This is the turning part of a vane motor that drives an abrasive wheel directly. Distances run from the rear end of the motor's chamber, toward the wheel.
- Chamber: 36 mm long; its wall is 11.0 mm from the shaft's axis at the nearest, 14.0 mm at the farthest.
- Four vanes: 1.5 mm thick, 6.2 mm high, 35.85 mm long, sliding outward by their own spin.
- Rear bearing: 6 × 15 × 5 mm, from −8.5 to −3.5 mm, reached through an 8.2 mm hole.
- Front bearing: 8 × 22 × 7 mm, from 39.5 to 46.5 mm, behind a loose spacer with an 8.05 mm bore.
- Wheel arbor: begins at 46.5 mm with an 8 H7 bore 6 mm deep, then M8x1 for 13 mm. It must run true.
- Load: 0.8 N m, and 50 N sideways at 101.5 mm.
- Speed: 20,000 rpm.

Sliding vanes wear the slots, while the threaded nose must stay tough. So the rotor is 16MnCr5, turned, slotted by saw, case-hardened below the thread and then ground.

The body is 21.84 mm across, which leaves 0.08 mm at the nearest wall, and 35.9 mm long for 0.05 mm at each end. The slots are 1.6 mm wide and stop 4.5 mm from the axis. A vane pushed fully in reaches 4.8 mm, so it never bottoms. The slots also stay outside the 8 mm front journal.

A 7.6 mm shoulder stops the rear bearing. Undercuts let the grinding wheel finish both journals up to their corners.

A ground 7.98 mm register centres the arbor, because a thread alone would not. The weakest section is the 6.6 mm thread relief beyond it: 50 N × 49.9 mm / 28.2 mm³ = 88 MPa in bending.

The model, in FreeCAD:

```python
"""Rotor. Here z runs toward the wheel from the body's rear face, which lies 0.05 mm ahead of the chamber's rear end."""

import FreeCAD as App
import Part
from FreeCAD import Vector

EDGE, LEAD = 0.3, 0.7  # chamfers on plain edges and on thread starts
RELIEF_W = 2
RELIEF_DROP = 1.4
CYLINDER_L = 36
CYLINDER_BORE = 25
OFFSET = 1.5
REAR_BEARING, FRONT_BEARING = (6, 8.9, 15, 5), (8, 12.5, 22, 7)  # 696, 608: bore, inner ring, outside, width
REAR_T = 9
REAR_FLOAT = 0.5
GAP, SEAL_GAP = 0.05, 0.08  # at the rotor's ends, and along the sealing line, where the fits of the stack add up
ROTOR_D, ROTOR_L = CYLINDER_BORE - 2 * (OFFSET + SEAL_GAP), CYLINDER_L - 2 * GAP
REAR_JOURNAL, FRONT_JOURNAL = REAR_BEARING[0] + 0.005, FRONT_BEARING[0] + 0.005  # k5
REAR_JOURNAL_L, FRONT_JOURNAL_L, UNDERCUT_W, UNDERCUT = 8.7, 9.7, 1.1, 0.4
ABUTMENT_D, ABUTMENT_L = 7.6, REAR_T + GAP - REAR_FLOAT - REAR_BEARING[3]  # the rear bearing is pressed up to this shoulder
NOSE_THREAD, NOSE_L, REGISTER_D, REGISTER_L = 8, 27.5, 7.98, 6  # M8x1, and the ground register that centres the arbor's 8 H7
REGISTER_END = ROTOR_L + FRONT_JOURNAL_L + REGISTER_L
VANES, SLOT_W, SLOT_ROOT = 4, 1.6, 4.5


def turned(*corners):
    """The half section between the axis and corners (diameter, z)."""
    points = [(0, corners[0][1]), *[(d / 2, z) for d, z in corners], (0, corners[-1][1])]
    points.append(points[0])
    return Part.Face(Part.makePolygon([Vector(x, 0, z) for x, z in points]))


journal_end, tip = ROTOR_L + FRONT_JOURNAL_L, ROTOR_L + NOSE_L
rotor = turned(
    (REAR_JOURNAL - 2 * EDGE, -REAR_JOURNAL_L),
    (REAR_JOURNAL, EDGE - REAR_JOURNAL_L),
    (REAR_JOURNAL, -ABUTMENT_L - UNDERCUT_W),
    (REAR_JOURNAL - UNDERCUT, -ABUTMENT_L - UNDERCUT_W),
    (REAR_JOURNAL - UNDERCUT, -ABUTMENT_L),
    (ABUTMENT_D, -ABUTMENT_L),
    (ABUTMENT_D, 0),
    (ROTOR_D, 0),
    (ROTOR_D, ROTOR_L),
    (FRONT_JOURNAL - UNDERCUT, ROTOR_L),
    (FRONT_JOURNAL - UNDERCUT, ROTOR_L + UNDERCUT_W),
    (FRONT_JOURNAL, ROTOR_L + UNDERCUT_W),
    (FRONT_JOURNAL, journal_end),
    (REGISTER_D, journal_end),
    (REGISTER_D, REGISTER_END),
    (NOSE_THREAD - RELIEF_DROP, REGISTER_END),
    (NOSE_THREAD - RELIEF_DROP, REGISTER_END + RELIEF_W),
    (NOSE_THREAD, REGISTER_END + RELIEF_W),
    (NOSE_THREAD, tip - LEAD),
    (NOSE_THREAD - 2 * LEAD, tip),
).revolve(Vector(0, 0, 0), Vector(0, 0, 1), 360)

slot = Part.makeBox(ROTOR_D, SLOT_W, ROTOR_L, Vector(SLOT_ROOT, -SLOT_W / 2, 0))
slots = [slot.rotated(Vector(0, 0, 0), Vector(0, 0, 1), i * 360 / VANES) for i in range(VANES)]

result = rotor.cut(slots)
Part.show(result)
```
